Please design the seat for an upturned 19-litre water bottle on top of a coffee brewer. Heights are from the top of the sheet cover, radii from the bottle's axis.

- The bottle's neck is 55 mm across. Its shoulder, at 150 mm diameter, lies 79 mm above its mouth.
- The mouth must hang 51 mm below the datum, because that sets the water level in the basin underneath.
- The cover is 1.5 mm thick and has a 126 mm hole.
- A 1.5 mm plate under the cover has an 88 mm bore and four 4 mm holes at radius 59, for 3.5 mm tapping screws from below.

Staff drop the bottle in quickly and not always straight. The seat is designed for 223 N. Drips have to end up in the basin, and the water is for drinking. 2,000 a year.

The mouth's depth fixes the seat's height: 79 − 51 = 28 mm above the cover. The ring is black PP, which is fit for drinking water and takes knocks, injection moulded in one piece.

Its rim flares to 156 mm across and carries the shoulder. Below it a funnel leads the neck into a 62 mm throat, which leaves 3.5 mm all round. The throat goes on as a collar to 33 mm below the cover, so drips fall into the basin.

The ring stands on the cover on a foot 138 mm across and 2.5 mm thick. There 223 N over 1,060 mm² is 0.2 MPa.

Four bosses reach into the cover's hole, with almost 0.5 mm to spare, and end 1 mm below the cover's top, 0.5 mm short of its underside. Screws from below pull the plate up to clamp the cover between plate and foot. If the bosses ended level with the underside, the plate would land on them just as it reached the cover. That would leave 0 mm to draw up, and a slightly thin sheet or long boss would leave the ring loose. The bosses' 2.7 mm pilots suit the 3.5 mm screws.

The part in CadQuery (millimetres):

```python
"""Bottle ring. Flared rim, funnel and collar; it stands on the cover at z = 0."""

import cadquery as cq

HEAVY_T = 1.5
RING_R = 78
RING_FOOT_R = 69
RING_H = 28
THROAT_R = 31
COLLAR_DROP = 33
BOSS_R = 59
BOSS_D = 7.4
BOSS_PILOT_D = 2.7
BOSS_GAP = 0.5
WALL = 2.5


foot, throat = RING_FOOT_R, THROAT_R
funnel = [(foot - WALL, 15), (throat + 0.5, -3)]

# screw bosses; they end short of the cover's underside, so that the screws can clamp it
boss = cq.Solid.makeCone(BOSS_D / 2 - 0.2, BOSS_D / 2, 13)
boss_points = cq.Workplane("XY", origin=(0, 0, BOSS_GAP - HEAVY_T)).polarArray(BOSS_R, 45, 360, 4)
pilots = boss_points.circle(BOSS_PILOT_D / 2).extrude(9)
above_funnel = (
    cq.Workplane("XZ")
    .polyline([*[(r + 0.5, z - 1) for r, z in funnel], (throat, RING_H)])
    .close()
    .revolve(360, (0, 0, 0), (0, 1, 0))
)
bosses = (
    boss_points.eachpoint(lambda loc: boss.moved(loc), combine=True)
    .cut(pilots)
    .cut(above_funnel)
)

outline = [
    (foot, 0), (foot + 0.5, 19), (RING_R, RING_H - WALL), (RING_R, RING_H), (RING_R - 3, RING_H), (foot - 2, 20), *funnel,
    (throat, -COLLAR_DROP), (throat + 2, -COLLAR_DROP), (throat + 3, -5), (foot - 3, 11.5), (foot - WALL, 0),
]
section = (
    cq.Sketch()
    .polygon([*outline, outline[0]])
    .vertices()
    .filter(lambda v: round(v.Center().y) in (19, 20, -3))
    .fillet(4)
    .reset()
)
ring = cq.Workplane("XZ").placeSketch(section).revolve(360, (0, 0, 0), (0, 1, 0))

result = ring.union(bosses)
```
